- Carries the tool axis's drive along a robot's forearm, inside another rotating tube.
- Datum: front face of its rear bearing, positive toward the wrist.
- Rear bearing 6002: bore 15 mm, from −9 to 0.
- Housing behind that bearing: blind recess, 24 mm bore, floor at −12.
- Drive gear: bore 15 mm with a 5 mm key, from 0 to 13.
- Sealing ring running on the shaft, mounted in the tube, from 15.5 to 18.5. The shaft is pushed in through it, wrist end first.
- Surrounding tube: 20 mm bore.
- Wrist shaft: male spline, module 0.8, 13 teeth, tip at 615. It is plugged in blind and may come 3.7 mm closer through length tolerances. It must never press endwise.
- 12 N m peak, 2,500 rpm, both ways.
- One per robot, 1,500 a year.

Twist matters more than strength here, so the shaft fills the tube's bore as far as is safe: 18 mm, with 1 mm of air all round. At 12 N m the skin sees about 10 MPa, and 600 mm of shaft twist by half a degree. Its first bending speed, taken as held at both ends, is about 5,500 rpm, well over 2,500.

The rear end steps down to 15 mm. Gear and bearing sit between that shoulder and a circlip. The front end has a splined socket 18 mm deep. The wrist's tip enters 14 mm, and the remaining 4 take up the 3.7 mm of tolerance. A cone 2.5 mm deep leads the spline in blind.

Tempered 42CrMo4 bar needs turning only at its ends. The socket is broached and left soft; the seal's track is induction hardened and ground. A taper on the front end opens the seal's lip without cutting it.

The model, in CadQuery:

```python
"""Drive shaft. Z runs toward the wrist; the brief's datum, the front face of the rear bearing, lies at z = 101."""

import math
import cadquery as cq

LEAD = 0.5
KEY_WIDE, KEY_HIGH, KEY_DEEP = 5, 5, 3  # DIN 6885 width, height, depth
SEAL_DROP, SEAL_LONG = 1.1, 3  # DIN 3760 lead-in of 20 degrees for a lip: drop and length


def polar(r, angle):
    return r * math.cos(math.radians(angle)), r * math.sin(math.radians(angle))


J6_MODULE, J6_COUNT, J6_BACKLASH = 0.8, 13, 0.03
J6_CONE = 2.5
J6_PLANE = 102
ELBOW_FACE = 12
SHAFT_FROM, SHAFT_TO, SHAFT_D, SHAFT_SEAT, SHAFT_SOCKET = 89.5, 730, 18, 15, 18  # J6 drive shaft
SHAFT_KEY = (107, 10)
BEARING_WIDE = 9  # 6002
GEARBOX_FLOOR = 100
RETAINER_SEAT = GEARBOX_FLOOR + 1


def half_tooth(r):
    """Half the angle that an involute tooth of 20 degrees takes at radius r."""
    pitch_r = J6_MODULE * J6_COUNT / 2
    base = pitch_r * math.cos(math.radians(20))
    rolled = [math.tan(a) - a for a in (math.acos(base / pitch_r), math.acos(min(1, base / r)))]
    return math.degrees((math.pi * J6_MODULE / 2 + J6_BACKLASH) / (2 * pitch_r) + rolled[0] - rolled[1])


def toothed(plane):
    """The outline of the splined socket, drawn on a workplane."""
    pitch_r = J6_MODULE * J6_COUNT / 2
    root, tip = pitch_r - J6_MODULE - 0.1, pitch_r + J6_MODULE + 0.2
    foot = pitch_r * math.cos(math.radians(20))
    radii = (root, foot, (2 * foot + tip) / 3, tip)
    step = 360 / J6_COUNT
    for k in range(J6_COUNT):
        rise, fall = [[polar(r, k * step - 90 + side * half_tooth(r)) for r in radii] for side in (-1, 1)]
        plane = plane.lineTo(*rise[0]) if k else plane.moveTo(*rise[0])
        plane = (
            plane.lineTo(*rise[1])
            .threePointArc(rise[2], rise[3])
            .lineTo(*fall[3])
            .threePointArc(fall[2], fall[1])
            .lineTo(*fall[0])
        )
    return plane.close()


SOCKET_R, SOCKET_DEEP = 4.6, SHAFT_SOCKET + 8
DRIVE_SHAFT = [
    (0, SHAFT_FROM),
    (SHAFT_SEAT / 2 - LEAD, SHAFT_FROM),
    (SHAFT_SEAT / 2, SHAFT_FROM + LEAD),
    (SHAFT_SEAT / 2, J6_PLANE + ELBOW_FACE),
    (SHAFT_D / 2, J6_PLANE + ELBOW_FACE),
    (SHAFT_D / 2, SHAFT_TO - SEAL_LONG),
    (SHAFT_D / 2 - SEAL_DROP, SHAFT_TO),
    (0, SHAFT_TO),
]
SOCKET_BORE = [
    (0, 0),
    (SOCKET_R + J6_CONE, 0),
    (SOCKET_R, -J6_CONE),
    (SOCKET_R, -SOCKET_DEEP),
    (0, -SOCKET_DEEP - 0.6 * SOCKET_R),
]
SHAFT_BEARING = RETAINER_SEAT - BEARING_WIDE
SHAFT_GROOVE = (14.3, SHAFT_BEARING - 1.1, 1.1)

shaft = cq.Workplane("XZ").polyline(DRIVE_SHAFT).close().revolve(360, (0, 0, 0), (0, 1, 0))

bore = (
    cq.Workplane("XZ", origin=(0, 0, SHAFT_TO))
    .polyline(SOCKET_BORE)
    .close()
    .revolve(360, (0, 0, 0), (0, 1, 0))
)

groove_d, groove_z, groove_wide = SHAFT_GROOVE
groove = (
    cq.Workplane("XY", origin=(0, 0, groove_z))
    .circle(SHAFT_D)
    .circle(groove_d / 2)
    .extrude(groove_wide)
)

key = (
    cq.Workplane("YZ", origin=(SHAFT_SEAT / 2 - KEY_DEEP, 0, SHAFT_KEY[0]))
    .slot2D(SHAFT_KEY[1], KEY_WIDE, 90)
    .extrude(KEY_HIGH)
)

spline = toothed(cq.Workplane("XY", origin=(0, 0, SHAFT_TO))).extrude(-SHAFT_SOCKET)

result = shaft.cut(bore).cut(groove).cut(key).cut(spline)
```
